Change and receipts drop into a wet, open tray in a kiosk's front. Two of these pieces close the tray's ends.

Coordinates are depth/height in mm, from the back of the front panel and the middle of the tray opening.

- The tray's floor is one bent sheet, 1.5 mm thick. Its upper face runs through 1.5/−39, 9/−39, 28/−55, 56/−55 and 130/−23.
- The same sheet rises from there as the back wall, with its inner face at depth 130.
- The top sheet's underside is at height 45.
- A flat mounting frame has its rear face at depth 1.5.
- All of these are stainless steel and join the side permanently; the joints must hold water.
- Coins strike the inside, and fingers sweep along it.
- 300 a year, for left and right ends.

The joints should be welds that can be reached from outside, so that the inside stays smooth for fingers. That calls for an end plate larger than the tray's section. I cut it flat from 1.5 mm stainless 304, which matches its neighbours for welding and stands the wet.

The outline lies 4 mm outside the tray's inner faces. The neighbouring sheets take 1.5 mm of that, so 2.5 mm is left as a land for the weld along floor, back and top. At the front the plate is cut square at depth 1.5 and butts on the frame over 108 mm.

It does not follow the floor's raised sill. A straight lower edge covers that corner too and keeps the outline to a few straight cuts. With no bends or holes, the same plate turned over serves the other end. It is powder coated with the finished tray.

CAD program (OpenSCAD, mm):

```openscad
// Tray side.

$fn = 96;

T = 1.5;
LEDGE = 4; // from the tray's inner faces out to the plate's edge
TRAY_FLOOR = -55;
TRAY_CEILING = 45;
TRAY_BACK = 130;

module side() {
    linear_extrude(T)
        offset(delta = LEDGE) // a land for the welds
            polygon([
                [T, TRAY_FLOOR],
                [56, TRAY_FLOOR],
                [TRAY_BACK, TRAY_FLOOR + 32],
                [TRAY_BACK, TRAY_CEILING],
                [T, TRAY_CEILING]
            ]);
}

module front() {
    translate([T - 2 * LEDGE, -2 * TRAY_BACK, -T])
        cube([2 * LEDGE, 4 * TRAY_BACK, 3 * T]);
}

difference() {
    side();
    front();
}
```
